A small industrial robot stands on a welded steel box that is also a pressurised chamber. This part closes the box from below and ties it to the floor.

- The box's walls stand on it, centred: 271 x 186 mm outside, welded all round and airtight at 25 mbar.
- Four M12 floor anchors hold it. Washers (24 mm) and a socket must be reachable with the box in place.
- A hood's sheet ends stand 201 and 228 mm from the box's centre, along its length.
- The accelerating arm tips the box with about 200 N m in any direction. The foot should hardly give, since any tilt is magnified at the tool.
- Paint shop, solvent vapour, frequent moves.
- 300 a year.

The floor must be closed, so this is one plate without an opening: S235, which welds readily to the walls, laser cut and powder coated with the finished box.

It measures 381 x 206 x 8 mm. The 10 mm beside the long walls leaves a ledge for the weld. The 55 mm at each end carries the anchors, and keeps the plate inside the hood's nearer end.

Four 14 mm holes sit 15 mm from the edges, on 351 x 176 mm. Each lies 40 mm from the end wall, so washer and socket clear the weld.

Across the narrow way, 200 N m pulls 200 / (2 × 0.176) = 570 N on each of two anchors. With 40 mm of lever and about 55 mm of working width, that bends the plate at 39 MPa and lifts it 0.025 mm. A 5 mm plate would be strong enough, but would lift four times as far.

The part in build123d (millimetres):

```python
"""Pedestal foot."""

from build123d import *

FOOT_L, FOOT_W, FOOT_T, ANCHOR_D, ANCHOR_IN = 381, 206, 8, 14, 15

with BuildPart() as p:
    with BuildSketch():
        RectangleRounded(FOOT_L, FOOT_W, 3)
        with GridLocations(FOOT_L - 2 * ANCHOR_IN, FOOT_W - 2 * ANCHOR_IN, 2, 2):
            Circle(ANCHOR_D / 2, mode=Mode.SUBTRACT)  # M12 anchors
    extrude(amount=FOOT_T)

result = p.part
```
